This part locks a plug-in module into its bay and is the handle that pulls it out toward -z, with up to 25 N. Datum: the module's floor (z) and middle (x downstream, y across).

It turns on two rivets at x 13.8, z 10. Their 3.3 shoulders stand 1.35 long on bosses at y ±22.5, under 5.3 heads, 0.7 thick. The side walls are at ±22.1; a pad on the +y one reaches 22.9. Shut, it holds on two 1.8 bay pins at x 16, z 16.2, and draws the module 0.3 toward +z. A 45° cone on the +y wall, at x 24.3, z 18.3, is 2.6 wide at y 23.3 and should keep it shut. Stops: the walls' edges at z 3.2, x 18.3 to 28.3, and seats at x 7.7, z 0.35 for 82° open. An air grille bulges to x 35.4. The module's own plug and its leads hang beside the +y wall from x 31.9 on, down to about z 16. The next module's plug passes at y -22.6, from x 35.2 on. Dry indoor air; 300,000 a year.

One U-shaped piece does it all: two arms, a handle across them, and a hook in each arm. It is stamped from 1.2 mm cold-rolled HC340LA, a steel of the S355 class, bent at 1 mm inside radius and painted black.

Each arm has a slot that takes the bay's pin. Its edge stands at about z 16.8 over the pin, whose far side is at 17.1, which gives the 0.3 draw. On the way in, the pin's push passes the pivot by 3.4 at most, and the handle's end is 30.7 from it, so a finger has at least 9 to 1 before friction. The draw peaks at 0.5, 16° before shut; from there the pin pushes the lever shut.

The arms run 1.2 off the walls and 0.4 off the pad. A dish 0.7 deep at each pivot brings the sheet to the boss and sinks the rivet's head. A 2.6 hole in the +y arm takes the cone. Two tabs, bent in at the foot, meet both pairs of stops.

The -y arm steps in to y -16.4 just before x 35.2, so the neighbour's plug passes it by 6 mm. The handle has a finger recess and a turned-up end.

CAD program (FreeCAD, mm):

```python
"""Latch lever."""

import math

import FreeCAD as App
import Part
from FreeCAD import Vector

HALF_W = 22.1
SHEET, BEND_R = 1.2, 1
PIVOT_X, PIVOT_Z = 13.8, 10
DISH_GAP = 0.5
DISH_D, DISH_H = 6, 0.7
ARM_Y = HALF_W + DISH_GAP + DISH_H  # inner face
HANDLE_Z, HANDLE_X, FOLD_END, HANDLE_END = 2, 35.9, 42, 44.5
HANDLE_LIP, LIP_RELIEF, TAIL_H = 5.5, 1.2, 6.5
ARM_FOOT, ARM_TOP = HANDLE_Z + SHEET + BEND_R, 21.3
JOG_X, JOG_Y, JOG_H, JOG_R = 33.4, -15.2, 13, 5.5  # the arm away from the plug steps in
TAB_X, TAB_W, TAB_Y = 22.5, 5, 19.9
DETENT_X = 24.3
DETENT_Z = 18.3
DETENT_D = 2.6
HOOK = [(9.2, ARM_TOP, 1.2), (9.2, 18.9, 1.4), (12.8, 17.1, 6), (18, 16.6, 1), (18, 13.6, 1), (15, 14.7, 3), (9.2, 14.7, 4), (9.2, ARM_FOOT, 3.5)]
TAIL = [(FOLD_END, ARM_FOOT, 0), (HANDLE_END, ARM_FOOT + 0.5, 0), (HANDLE_END, TAIL_H, 1)]
PLUG_ARM = [*TAIL, (35, 10, 2), (28, ARM_TOP, 4), *HOOK]
STEPPED_ARM = [*TAIL, (37, JOG_H, 2), (JOG_X - BEND_R, JOG_H, 0), (JOG_X - BEND_R, ARM_TOP, JOG_R), *HOOK]
FINGER_EDGE = [(HANDLE_X, -10, 0), (37.8, -6, 2), (37.8, 14, 2), (HANDLE_X, 18, 0)]  # x, y, corner radius
PIVOT_HOLE = 3.5


def outline(corners):
    """A face from corners (u, v, radius)."""
    points = [Vector(u, v, 0) for u, v, r in corners]
    bends = []
    for i, (u, v, r) in enumerate(corners):
        p = points[i]
        if not r:
            bends.append((p, None, p))
            continue
        back = (points[i - 1] - p).normalize()
        ahead = (points[(i + 1) % len(points)] - p).normalize()
        half = back.getAngle(ahead) / 2
        setback = r / math.tan(half)
        middle = p + (back + ahead).normalize() * (r / math.sin(half) - r)
        bends.append((p + back * setback, middle, p + ahead * setback))
    edges = []
    for i, (start, middle, end) in enumerate(bends):
        edges.append(Part.LineSegment(bends[i - 1][2], start).toShape())
        if middle is not None:
            edges.append(Part.Arc(start, middle, end).toShape())
    return Part.Face(Part.Wire(edges))


def extrude_side(face, y, depth):
    """Places the face in x, z at this y; it extrudes toward -y."""
    face.Placement = App.Placement(Vector(0, y, 0), App.Rotation(Vector(1, 0, 0), 90))
    return face.extrude(Vector(0, -depth, 0))


def extrude_along(face, x, length):
    """Places the face in y, z at this x; it extrudes toward +x."""
    face.Placement = App.Placement(Vector(x, 0, 0), App.Rotation(Vector(1, 1, 1), 120))
    return face.extrude(Vector(length, 0, 0))


def extrude_up(face, z, height):
    """Places the face in x, y at this z; it extrudes toward +z."""
    face.Placement = App.Placement(Vector(0, 0, z), App.Rotation())
    return face.extrude(Vector(0, 0, height))


def angle_section(corner, legs, thickness=SHEET, radius=BEND_R):
    """The section of one square bend: its outer corner, and the signed lengths of its legs along u and v."""
    (u, v), (du, dv) = corner, legs
    tu, tv = (thickness if d > 0 else -thickness for d in legs)
    return outline([(u, v, radius + thickness), (u + du, v, 0), (u + du, v + tv, 0), (u + tu, v + tv, radius), (u + tu, v + dv, 0), (u, v + dv, 0)])


outer, reach, jog_y = ARM_Y + SHEET, SHEET + BEND_R, JOG_Y - SHEET

# The stepped arm, seen from above and from the side
step = extrude_up(angle_section((JOG_X + SHEET, -outer), (-30, 4)), ARM_FOOT, ARM_TOP)
step = step.fuse(
    extrude_up(angle_section((JOG_X, JOG_Y), (HANDLE_END - JOG_X, 4 - outer - JOG_Y)), ARM_FOOT, ARM_TOP)
).removeSplitter()
step = step.common(extrude_side(outline(STEPPED_ARM), 30, 60))

lever = step.fuse(extrude_side(outline(PLUG_ARM), outer, SHEET))

# Handle, with a finger recess and a turned-up end
for y in (outer, jog_y):
    fold = angle_section((y, HANDLE_Z), (-y, reach + 0.2))
    lever = lever.fuse(extrude_along(fold, HANDLE_X, FOLD_END - HANDLE_X)).removeSplitter()
lip = angle_section((HANDLE_END, HANDLE_Z), (-4, HANDLE_LIP - HANDLE_Z))
lever = lever.fuse(
    extrude_side(lip, outer - reach - LIP_RELIEF, outer - jog_y - 2 * reach - 2 * LIP_RELIEF)
).removeSplitter()
lever = lever.cut(extrude_up(outline(FINGER_EDGE), 0, ARM_FOOT))

for side in (-1, 1):
    # Stop tab
    tab = angle_section((side * outer, HANDLE_Z), (side * (TAB_Y - outer), reach + 0.2))
    lever = lever.fuse(extrude_along(tab, TAB_X, TAB_W)).removeSplitter()
    # Dished pivot
    bump, dish = (
        Part.makeCone(
            DISH_D / 2 + DISH_H,
            DISH_D / 2,
            DISH_H,
            Vector(PIVOT_X, side * y, PIVOT_Z),
            Vector(0, -side, 0),
        )
        for y in (ARM_Y, outer)
    )
    lever = lever.fuse(bump).cut(dish)

lever = lever.cut(
    Part.makeCylinder(PIVOT_HOLE / 2, 60, Vector(PIVOT_X, 30, PIVOT_Z), Vector(0, -1, 0))
)
lever = lever.cut(
    Part.makeCylinder(DETENT_D / 2, SHEET, Vector(DETENT_X, outer, DETENT_Z), Vector(0, -1, 0))
)

result = lever.removeSplitter()
Part.show(result)
```
